A fan draws air up through the filter lid of a sliding dust drawer. Please design the seal between the lid and the flat roof above it.

The gap is 1.4 mm. The filter's open window is 40 x 40 mm, centred under the fan's 28 mm eye, and the lid is 51.1 mm wide. The seal stays on the roof while the lid slides beneath it, at every emptying. The fan pulls only 200 Pa. The whole drawer should open with about 6 N, part of which a detent needs, so the seal may press with no more than 4 N. The air carries fine dust, and the room is dry. We need 200,000 a year.

With only 200 Pa to hold, softness matters more than tightness. I choose a soft open-cell polyurethane foam that presses with 5 kPa at 30% squeeze.

A thickness of 2 mm in the 1.4 mm gap gives exactly that squeeze. The frame is 47 mm square outside, with a 40 mm window that leaves the filter's whole opening free. The band is therefore 3.5 mm wide, and about 2 mm of lid remains outside it on each side. Its area is some 590 mm², so it presses with 590 x 0.005 = 3 N, under the limit.

It is a flat shape of one thickness, so it is cut from self-adhesive sheet on a steel-rule die. The outer corners have a 5 mm radius, which leaves no sharp tip for the sliding lid to peel.

The part in FreeCAD (millimetres):

```python
"""Inlet seal."""

import FreeCAD as App
import Part
from FreeCAD import Vector

WINDOW_W = 40
WINDOW_R = 2
SEAL_W, SEAL_R, SEAL_T = 47, 5, 2


def rounded_block(width, radius, height):
    block = Part.makeBox(width, width, height, Vector(-width / 2, -width / 2, 0))
    corners = [e for e in block.Edges if e.BoundBox.ZLength > height / 2]
    return block.makeFillet(radius, corners)


def make_inlet_seal():
    # Soft open-cell polyurethane foam, 5 kPa at 30% squeeze: it presses the lid with 3 N, and 6 N pulls the drawer past seal and detent
    seal = rounded_block(SEAL_W, SEAL_R, SEAL_T)
    window = rounded_block(WINDOW_W, WINDOW_R, SEAL_T)
    return seal.cut(window)


result = make_inlet_seal()
Part.show(result)
```
